A robot's wrist swings in a fork. One side hangs on a reducer; on the other we need a hollow journal, through which the tool motor's cables pass.

Datum: the wrist's side face, outward positive. The wrist has a Ø34 bore there, 10 deep, and four M3 threads on Ø41, at 45° to the wrist's axis. The fork's cheek runs from 4 to 24 and has a through bore of Ø65. In it sits a 50 × 65 × 7 ball bearing, from 6 to 13, free to slide in the cheek. A plastic cable hub sits on the journal's outer end, 18 out, with a Ø27.4 spigot 3 long and two screws on Ø39, in line with the wrist's axis.

The cables' plug, 11 × 21, must pass through. The journal is fitted from outside, through the cheek. Radial load up to 700 N, swinging ±120°. 300 a year.

The journal is round all over, so it is turned from C45 bar; steel keeps the bearing's seat tight under a load that keeps changing direction.

The bearing's seat is 50.02 mm, a light press fit. A Ø54 shoulder sets the bearing at 6 mm, and a circlip groove at 13 mm holds it. The shoulder passes the Ø65 bore easily. The bore is 28 mm: the plug measures 23.7 mm across its corners, and the hub's spigot fits in.

A spigot of 33.9 mm, 4 mm long, enters the wrist with 0.1 mm of play on purpose. The bearing centres the journal in the fork first, and then the screws are tightened. They hold by friction: four M3 at about 2 kN each give 4×2,000×0.15 = 1.2 kN, against 700 N.

Their 3.4 mm holes run the full 18 mm and leave 1.3 mm of metal under the circlip groove, the thinnest place. Two M3 threads in the end face hold the cable hub. The ring is blackened.

The part in CadQuery (millimetres):

```python
"""Hollow ring."""

import math
import cadquery as cq

LEAD_IN = 0.5
WIDE_PLAY = 0.1
GRIP = 0.02
PITCH = {3: 0.5, 4: 0.7, 5: 0.8, 6: 1, 8: 1.25, 10: 1.5, 12: 1.75, 16: 2, 32: 1.5}  # M32 is the conduit thread of IEC 60423
CLEAR = {3: 3.4, 4: 4.5, 5: 5.5, 6: 6.6, 8: 9, 10: 11}


def polar(r, degrees, centre=(0, 0)):
    return centre[0] + r * math.cos(math.radians(degrees)), centre[1] + r * math.sin(math.radians(degrees))


def circle_of(count, d, first=0, centre=(0, 0)):
    return [polar(d / 2, first + 360 * k / count, centre) for k in range(count)]


FORK_BEARING, FORK_BEARING_AT = (50, 65, 7), -40  # pressed on the hollow ring, and free to slide in the fork
RING_SEAT, RING_SPIGOT, RING_BORE, RING_SHOULDER, RING_END = -34, (34, 4), 28, 54, -52
RING_SCREWS = circle_of(4, 41, 45)
HUB_SCREWS = circle_of(2, 39)
CIRCLIP = (47, 56, 2)  # DIN 471 for 50: groove, outside, thickness


def core_drill(d):
    return round(d - PITCH[d], 1)


def turned(outside, bore):
    return cq.Workplane("XZ").polyline([*outside, *bore[::-1]]).close().revolve(360, (0, 0, 0), (0, 1, 0))


def plain_bore(d, low, high):
    return [(d / 2 + LEAD_IN, low), (d / 2, low + LEAD_IN), (d / 2, high - LEAD_IN), (d / 2 + LEAD_IN, high)]


def hollow_ring_profile():
    (spigot, depth), seat, length, r = RING_SPIGOT, RING_SEAT - FORK_BEARING_AT, RING_SEAT - RING_END, (FORK_BEARING[0] + GRIP) / 2
    pilot = (spigot - WIDE_PLAY) / 2  # the bearing centres the ring before its screws are tightened
    return ([(pilot - LEAD_IN, -depth), (pilot, LEAD_IN - depth), (pilot, 0), (RING_SHOULDER / 2, 0), (RING_SHOULDER / 2, seat), (r, seat),
             (r, length - LEAD_IN), (r - LEAD_IN, length)],
            plain_bore(RING_BORE, -depth, length))


CIRCLIP_AT = RING_SEAT - FORK_BEARING_AT + FORK_BEARING[2]


def tapped_hole(d, depth, top):
    """The metal that a blind tapped hole takes away, down from the top."""
    r, pilot, drilled = d / 2, core_drill(d) / 2, depth + 2 * PITCH[d]
    return (
        cq.Workplane("XZ", origin=(0, 0, top))
        .polyline([(0, 0), (r, 0), (r, -depth), (pilot, -depth), (pilot, -drilled), (0, -drilled - 0.36 * pilot)])
        .close()
        .revolve(360, (0, 0, 0), (0, 1, 0))
    )


def make_hollow_ring():
    length = RING_SEAT - RING_END
    groove = (
        cq.Workplane("XY", origin=(0, 0, CIRCLIP_AT))
        .circle(CIRCLIP[1] / 2)
        .circle(CIRCLIP[0] / 2)
        .extrude(CIRCLIP[2] + 0.15)
    )
    screws = cq.Workplane("XY").pushPoints(RING_SCREWS).circle(CLEAR[3] / 2).extrude(length)
    hollow = turned(*hollow_ring_profile()).cut(groove).cut(screws)

    tap = tapped_hole(3, 7.5, length)
    for x, y in HUB_SCREWS:
        hollow = hollow.cut(tap.translate((x, y, 0)))
    return hollow


result = make_hollow_ring()
```
